This piece carries and drives one wheel of a powered walker. Measured from the inboard face of the inner bearing, two 6202 bearings (15 x 35 x 11 mm) stand at 0 to 11 and 31.5 to 42.5 mm. Between them, at 21 to 30 mm, sits a gear with a 17 mm bore and a 5 mm keyway, followed by a 1.5 mm support ring; a second such ring lies outside the outer bearing. The wheel's hub, with a 15 mm bore and a 5 mm keyway, spans 44 to 65.5 mm, and its tyre's middle is at 57 mm. The wheel carries up to 1,000 N, and the gear passes 6 N m, at peak 15, at 100 rpm. Gear and hub must not shift endways. Forty are made a year.

The wheel overhangs its outer bearing, so bending there comes first: 1,000 N × 20.2 mm over 331 mm³ is 61 MPa in a 15 mm shaft. 42CrMo4 takes that turning load with ample room. The piece is turned from bar, its key seats are milled and its bearing seats ground.

One 21 mm collar sits between the inner bearing and the gear. Everything outboard of it (gear, ring, bearing, ring, hub) is stacked and clamped against it by an M6 screw in the end. The gear's seat is 0.2 mm shorter than the gear, so the ring presses on the gear and not on the step.

The gear's key seat is 10 mm long and the hub's 20 mm. At 15 N m the hub's key pushes with 2,000 N, or 44 MPa on the shaft's flank. The gear's key has only 5 mm of straight flank and pushes with 1,765 N, or 118 MPa, which 42CrMo4 still bears easily. The thread is 19 mm deep and ends 3.5 mm short of the outer bearing, which leaves the shaft solid where it bends most. The hub's seat is 0.03 mm under size, to slide on.

The model, in build123d:

```python
"""Axle. z runs outboard; the inner bearing's inboard face, from which the brief measures, lies at z = -4."""

from math import acos, atan2, cos, degrees, dist, radians, sin, tan
from build123d import *

SIDES = (1, -1)
EDGE = 0.3
HUB_TOP = 61.5
LID_T = 7
SLOW_FLOOR = 27.5
AXLE_RING = (15, 21, 1.5)  # DIN 988 support rings on both sides of the outer bearing
SLOW_GEAR_W = 9  # ground on both faces
SLOW_GEAR_Z = SLOW_FLOOR - AXLE_RING[2] - SLOW_GEAR_W
AXLE_BEARING = (15, 35, 11)
AXLE_GEAR_D = 17
AXLE_KEY = (5, 10, 3)
WHEEL_KEY = (5, 20, 3)
AXLE_KEY_Z = 20.5
WHEEL_KEY_Z = 50.3
BEARING_FIT, GEAR_FIT, SLIP = 0.008, 0.03, 0.03
SIDE = Plane.YZ  # sketch in y and z, extrude along x
FRONT = Plane(origin=(0, 0, 0), x_dir=(1, 0, 0), z_dir=(0, -1, 0))  # sketch in x and z, extrude along -y
LOW = (Align.CENTER, Align.CENTER, Align.MIN)
CUT = Mode.SUBTRACT
ORIGIN = [(0, 0)]


def polar(r, angle, centre=(0, 0)):
    return (centre[0] + r * cos(radians(angle)), centre[1] + r * sin(radians(angle)))


def corner_arc(before, at, after, r):
    """Start, middle and end of the arc of radius r that rounds a corner."""
    u, v = (before - at).normalized(), (after - at).normalized()
    half = radians(u.get_angle(v)) / 2
    return at + u * (r / tan(half)), at + (u + v).normalized() * (r / sin(half) - r), at + v * (r / tan(half))


def joined(arcs):
    edges = []
    for arc, following in zip(arcs, arcs[1:] + arcs[:1]):
        if len(arc) == 3:
            edges.append(Edge.make_three_point_arc(*arc))
        if (following[0] - arc[-1]).length > 1e-6:
            edges.append(Edge.make_line(arc[-1], following[0]))
    return Face(Wire(edges))


def outline(corners):
    """A face through corners (x, y) or (x, y, radius)."""
    at = [Vector(c[0], c[1]) for c in corners]
    return joined([corner_arc(at[k - 1], at[k], at[(k + 1) % len(at)], c[2]) if len(c) > 2 and c[2] else (at[k],) for k, c in enumerate(corners)])


def hull(circles, grow=0):
    """The face inside a belt laid round circles (x, y, radius), which are given anticlockwise."""
    ways = [degrees(atan2(b[1] - a[1], b[0] - a[0]) - acos((a[2] - b[2]) / dist(a[:2], b[:2]))) for a, b in zip(circles, circles[1:] + circles[:1])]
    sweeps = [(ways[k - 1], (ways[k] - ways[k - 1]) % 360) for k in range(len(circles))]
    return joined([tuple(Vector(polar(c[2] + grow, start + sweep * f, c)) for f in (0, 0.5, 1)) for c, (start, sweep) in zip(circles, sweeps)])


def prism(face, z0, z1, plane=Plane.XY, mode=Mode.ADD):
    return extrude(plane.offset(min(z0, z1)) * face, abs(z1 - z0), dir=plane.z_dir, mode=mode)


def rounds(d, z0, z1, spots=ORIGIN, plane=Plane.XY, mode=Mode.ADD):
    with Locations(*[plane.location * Pos(x, y, min(z0, z1)) for x, y in spots]):
        Cylinder(d / 2, abs(z1 - z0), align=LOW, mode=mode)


def holes(d, z0, z1, spots=ORIGIN, plane=Plane.XY):
    rounds(d, z0, z1, spots, plane, CUT)


def turned(profile, mode=Mode.ADD):
    """Revolves corners (radius, z) about z."""
    return revolve(FRONT * outline(profile), Axis.Z, mode=mode)


def stepped(steps, start):
    """Corners (radius, z) of a shaft from (diameter, end) steps, with a lead-in at each outer edge."""
    corners, z = [], start
    for k, (d, end) in enumerate(steps):
        rises, falls = k == 0 or steps[k - 1][0] < d - 1.2, k == len(steps) - 1 or steps[k + 1][0] < d - 1.2
        corners += [(d / 2 - EDGE, z), (d / 2, z + EDGE)] if rises else [(d / 2, z)]
        corners += [(d / 2, end - EDGE), (d / 2 - EDGE, end)] if falls else [(d / 2, end)]
        z = end
    return corners


def shaft(corners):
    return turned([(0, corners[0][1]), *corners, (0, corners[-1][1])])


AXLE_END = HUB_TOP - 0.5
AXLE_THREAD_L = 19
AXLE_STEPS = [(AXLE_BEARING[0] + BEARING_FIT, LID_T), (AXLE_RING[1], SLOW_GEAR_Z), (AXLE_GEAR_D + GEAR_FIT, SLOW_GEAR_Z + SLOW_GEAR_W - 0.2),
              (AXLE_BEARING[0] + BEARING_FIT, SLOW_FLOOR + AXLE_BEARING[2]), (AXLE_BEARING[0] - SLIP, AXLE_END)]
AXLE_START = LID_T - AXLE_BEARING[2]
AXLE_KEY_SEATS = [(AXLE_GEAR_D / 2 - AXLE_KEY[2], AXLE_KEY_Z)]
WHEEL_KEY_SEATS = [(AXLE_BEARING[0] / 2 - WHEEL_KEY[2], WHEEL_KEY_Z)]


def key_face(key):
    width, length, depth = key
    return hull([(0, s * (length - width) / 2, width / 2) for s in SIDES])


def key_seats(key, places):
    for floor, z in places:
        prism(Pos(0, z) * key_face(key), floor, floor + 2 * key[0], SIDE, CUT)


with BuildPart() as p:
    shaft(stepped(AXLE_STEPS, AXLE_START))
    holes(6, AXLE_END - AXLE_THREAD_L, AXLE_END)
    key_seats(AXLE_KEY, AXLE_KEY_SEATS)
    key_seats(WHEEL_KEY, WHEEL_KEY_SEATS)

result = p.part
```
